A self-locking servo needs the wheel that its motor's worm drives.

- Ratio 27 : 1.
- Worm: hardened steel, one start, right-handed, module 0.5, pitch diameter 6.5 mm, outside 7.5 mm, lead angle 4.4°. Its axis crosses the wheel's at 90°, 10.02 mm away.
- The worm is already in place when the wheel goes in, and the wheel can only enter along its own axis.
- Shaft: a seat turned to 4.83 mm in diameter, with a knurl that stands 0.1 mm higher. It is 5 mm long and ends at a pinion's end face, 2.5 mm from the level of the worm's axis, which is thus at the seat's middle.
- Peak torque 0.64 N·m; the wheel must also hold this at standstill.
- Grease lubrication.
- 3,000 a year.

Entry along the axis decides the tooth form. A throated wheel would wrap round the worm and could not slide past it, so this one is a plain helical gear at the worm's 4.4° lead angle. It is screwed into mesh.

The price is contact at a point instead of along a line. Bronze would wear under that, so the wheel is 16MnCr5, hobbed and case-hardened.

It has 27 teeth of module 0.5, a pitch diameter of 13.54 mm and a tip diameter of 14.5 mm. At the pitch radius 0.64 N·m makes a tooth force of 0.64 / 0.00677 = 95 N. The 5 mm width uses the whole seat and lies centred on the worm.

The 4.8 mm bore is ground through the hardened layer after heat treatment. The soft steel beneath lets the shaft's knurl bite. Both ends are chamfered by 0.2 mm to start the press fit.

The part in build123d (millimetres):

```python
"""Worm wheel. Helical and without a throat, since it is screwed in along its axis past the fitted worm; hardened steel bears the point contact."""

import math
from build123d import *

PRESSURE_ANGLE = 20
BACKLASH = 0.04
WORM_MODULE, WORM_D, WORM_WHEEL_TEETH, WORM_WHEEL_W = 0.5, 6.5, 27, 5
WORM_ANGLE = math.degrees(math.asin(WORM_MODULE / WORM_D))  # 4.4 degrees: it locks from a friction of 0.073
WORM_LEAD = math.pi * WORM_MODULE / math.cos(math.radians(WORM_ANGLE))
WORM_WHEEL_D = WORM_WHEEL_TEETH * WORM_LEAD / math.pi
FIRST_SEAT = 4.8
BORE_CHAMFER = 0.2


def polar(centre, radius, degrees):
    return centre[0] + radius * math.cos(math.radians(degrees)), centre[1] + radius * math.sin(math.radians(degrees))


def slope(degrees):
    return math.tan(math.radians(degrees))


def turned(outline):
    """A solid of revolution about z from (radius, z) corners."""
    with BuildPart() as solid:
        with BuildSketch(Plane.XZ) as section:
            Polygon(*outline, align=None)
        revolve(section.sketch, Axis.Z)
    return solid.part


def gear_bore(d, length):
    """A bore above z = 0, chamfered at both ends."""
    mouth = d / 2 + BORE_CHAMFER
    return turned([(0, 0), (mouth, 0), (d / 2, BORE_CHAMFER), (d / 2, length - BORE_CHAMFER), (mouth, length), (0, length)])


def tip_diameter(module, teeth, shift, helix=0, topping=0):
    return module * (teeth / math.cos(math.radians(helix)) + 2 + 2 * shift - 2 * topping)


def gear_outline(module, teeth, shift, helix=0, topping=0):
    """Involute teeth, the first one on +x."""
    pitch = module * teeth / math.cos(math.radians(helix)) / 2
    base = pitch * math.cos(math.radians(PRESSURE_ANGLE))
    tip = tip_diameter(module, teeth, shift, helix, topping) / 2
    root = tip - (2.25 - topping) * module
    thickness = math.pi * pitch / teeth + 2 * shift * module * slope(PRESSURE_ANGLE) - BACKLASH

    def half_angle(radius):
        roll, at_pitch = math.acos(min(base / radius, 1)), math.radians(PRESSURE_ANGLE)
        return math.degrees(thickness / 2 / pitch + math.tan(at_pitch) - at_pitch - math.tan(roll) + roll)

    foot = root + 0.3 * module  # where the round root meets the flank
    radii = [foot + (tip - foot) * k / 5 for k in range(6)]
    with BuildSketch() as outline:
        with BuildLine():
            for k in range(teeth):
                middle = 360 * k / teeth
                rising = [polar((0, 0), r, middle - half_angle(r)) for r in radii]
                falling = [polar((0, 0), r, middle + half_angle(r)) for r in reversed(radii)]
                Spline(*rising)
                RadiusArc(rising[-1], falling[0], -tip)
                Spline(*falling)
                ThreePointArc(falling[-1], polar((0, 0), root, middle + 180 / teeth), polar((0, 0), foot, middle + 360 / teeth - half_angle(foot)))
        make_face()
    return outline.sketch


WORM_WHEEL_LEAD = math.pi * WORM_WHEEL_D / slope(WORM_ANGLE)
WORM_WHEEL_TWIST = 360 * WORM_WHEEL_W / WORM_WHEEL_LEAD

teeth = gear_outline(WORM_MODULE, WORM_WHEEL_TEETH, 0, WORM_ANGLE).face()
with BuildPart() as gear:
    add(Solid.extrude_linear_with_rotation(teeth, (0, 0, 0), (0, 0, WORM_WHEEL_W), WORM_WHEEL_TWIST))  # right-handed, at the worm's lead angle
    add(gear_bore(FIRST_SEAT, WORM_WHEEL_W), mode=Mode.SUBTRACT)

result = gear.part
```
